The middle joint of a prosthetic finger needs its hinge pin, 400 a year. From the joint's centre plane outward, each side has an ear of the first bone from 4.8 to 5.8 mm and an arm of the second bone's fork from 5.9 to 7.1 mm, all with 3.5 mm bores. The arms end in flat round faces of 5 mm radius. Between the ears runs a return spring of 7.2 mm inside diameter.

The pin goes in from one side. From the other, a screw with an M2 x 0.4 stud 5.2 mm long closes it, its first 2 mm unthreaded. Technicians must be able to open the joint again. The outside is touched all day, so nothing sharp, and no more than 1.5 mm proud of the arms.

A 68 kg bag on the finger puts 2,060 N across the pin; the same load at the fingertip would put 13,000 N. Sweat gets in.

I turn pin and head in one piece from titanium grade 5, anodised, for strength in 3.5 mm bores and against sweat. The barrel is 3.46 mm thick and 14.2 mm long, exactly the width over the fork's arms. The screw's head can therefore be tightened against its end without pinching the joint.

The head is 10 mm across and covers the arm's round face. It is 1.1 mm thick with a 0.6 mm rounded edge. It has no slot, so nothing catches; a rubber-faced driver turns it.

The far end is tapped M2, 6 mm deep, which takes the 5.2 mm stud. That end is the weak place, with 6.3 mm² left round the thread. The bag puts 1,030 N on it, or 165 MPa, against about 480 in shear. It also bends: the 1.2 mm from the middle of the ear to the middle of the arm makes 1,240 N mm, or 340 MPa on a section modulus of 3.6 mm³, against about 830. Bending gives way first: at the fingertip it would yield from about 26 kg, so 68 kg is not held there. A thicker barrel would need larger bores in both bones.

The part in FreeCAD (millimetres):

```python
"""Middle pivot barrel. z runs from the head's inner face, 7.1 mm from the joint's centre plane, toward the screw."""

import FreeCAD as App
import Part
from FreeCAD import Vector

LEAD_IN = 0.3  # on turned stems
BARREL_D = 3.46
PIVOT_THREAD = 2
PIVOT_PITCH = 0.4
BARREL_THREAD = 6
BARREL_DRILLED = 7.2
CAP_D, CAP_T, CAP_EDGE = 10, 1.1, 0.6
MIDDLE_FORK = 14.2
length = MIDDLE_FORK

cap = Part.makeCylinder(CAP_D / 2, CAP_T, Vector(0, 0, -CAP_T))
cap = cap.makeFillet(CAP_EDGE, [min(cap.Edges, key=lambda e: e.CenterOfMass.z)])

stem = Part.makeCylinder(BARREL_D / 2, length)
stem = stem.makeChamfer(LEAD_IN, [max(stem.Edges, key=lambda e: e.CenterOfMass.z)])

barrel = cap.fuse(stem).removeSplitter()

thread = Part.makeCylinder(PIVOT_THREAD / 2, BARREL_THREAD, Vector(0, 0, length - BARREL_THREAD))
drilled = Part.makeCylinder((PIVOT_THREAD - PIVOT_PITCH) / 2, BARREL_DRILLED, Vector(0, 0, length - BARREL_DRILLED))
barrel = barrel.cut(thread).cut(drilled).removeSplitter()

result = barrel
Part.show(result)
```
